The load levels of a delivery robot are framed by straight aluminium rails, and this part joins two of them at a rounded corner that people brush against. Take the corner's arc centre as datum, at the level of the tray plate's underside. The rails end on two lines through it at right angles, with their outer faces 60 mm away. Each rail is 12 mm wide and 20 mm high, with its top edges rounded to 0.6 mm and a hollow 8.4 mm wide that starts 1.8 mm inside the outer face and spans heights of 6 to 18.2 mm. The 3 mm plate has a 58 mm corner radius and must be hidden. A 2 mm cable has to pass from rail to rail. With twelve on each robot, 6,000 are needed a year.

At 6,000 a year one mould pays off best if one shape fits every corner, so the part is symmetrical about its diagonal. It is moulded in orange ABS.

It is a quarter ring of the rails' own width and height, hollowed from below to walls of 1.8 mm. As a channel that opens downward it needs no side cores, and the cable lies inside it. The walls have 0.6 degrees of draft. Sharp top edges won't do where people brush against them, and would stand 0.1 mm proud of the rails' at each joint, so both are rounded to 0.6 mm, like the rails'.

A tongue 8 mm long plugs into each rail with at least 0.15 mm of play all round, so the rim goes together without screws at its corners. The tongues' walls are 1.4 mm at the top and about 1.5 mm at the sides, which leaves a way for the cable that is 5.2 mm wide at the bottom and 5 mm at the top.

Up to 3 mm high everything inside a radius of about 58.3 mm is cut away. The plate's corner fits there, and an outer lip 1.7 mm thick covers its edge in line with the rails.

The model, in build123d:

```python
"""Rim corner."""

import functools
import math
from build123d import *

RIM_R = 60
RIM_W = 12
RIM_H = 20
RIM_EDGE = 0.6
RIM_WALL = 1.8
RIM_FLOOR = 3
PLATE_T = 3
TONGUE_L = 8
TONGUE_WALL = 1.4
TONGUE_PLAY = 0.15
CORNER_DRAFT = 0.6
tan = lambda degrees: math.tan(math.radians(degrees))


def rounded(corners):
    """A polygon of (x, y) or (x, y, radius) corners."""
    with BuildSketch(mode=Mode.PRIVATE) as sketch:
        with BuildLine():
            Polyline([c[:2] for c in corners], close=True)
        make_face()
        for x, y, radius in (c for c in corners if len(c) == 3 and c[2]):
            fillet(sketch.vertices().sort_by_distance((x, y, 0))[0], radius)
    face = sketch.face()
    return face if face.normal_at().Z > 0 else -face


def drafted(face, height, draft):
    """The face drawn out along z (down, if height is negative), narrowing by the draft."""
    return Solid.extrude_taper(face if height > 0 else -face, (0, 0, height), draft)


def drafted_box(x0, x1, y0, y1, z0, z1):
    return drafted(Pos(0, 0, z0) * rounded([(x0, y0), (x1, y0), (x1, y1), (x0, y1)]), z1 - z0, CORNER_DRAFT)


def quarter_ring(inset, height):
    inner, outer, lean = RIM_R - RIM_W + inset, RIM_R - inset, height * tan(CORNER_DRAFT)
    ring = Solid.revolve(Plane.XZ * rounded([(inner, 0), (outer, 0), (outer - lean, height), (inner + lean, height)]), 90, Axis.Z)
    return ring & drafted_box(inset, 2 * RIM_R, inset, 2 * RIM_R, 0, height + 1)


def at_both_ends(inset, y0, y1, z0, z1):
    box = drafted_box(RIM_R - RIM_W + inset, RIM_R - inset, y0, y1, z0, z1)
    return [box, box.mirror(Plane((0, 0, 0), z_dir=(1, -1, 0)))]


def corner_rooms():
    """The channel, the way for the cable through each tongue, and the rebate for the plate."""
    wall = RIM_WALL + TONGUE_PLAY + TONGUE_WALL
    rebate = Solid.make_cone(RIM_R - RIM_WALL + 0.1, RIM_R - RIM_WALL + 0.05, PLATE_T)
    return [quarter_ring(RIM_WALL, RIM_H - RIM_WALL), *at_both_ends(wall, -TONGUE_L - 1, RIM_WALL + 1, 0, RIM_H - wall), rebate]


@functools.cache
def make_rim_corner():
    """About its arc's centre: a channel that opens downward, with a hollow tongue for each rail."""
    play = RIM_WALL + TONGUE_PLAY
    with BuildPart() as corner:
        add([quarter_ring(0, RIM_H), *at_both_ends(play, -TONGUE_L, 1, PLATE_T + RIM_FLOOR + TONGUE_PLAY, RIM_H - play)])
        add(corner_rooms(), mode=Mode.SUBTRACT)
        fillet(corner.edges().group_by(Axis.Z)[-1].filter_by(GeomType.CIRCLE), RIM_EDGE)  # like the rails'; the ends that meet them stay sharp
    return corner.part


result = make_rim_corner()
```
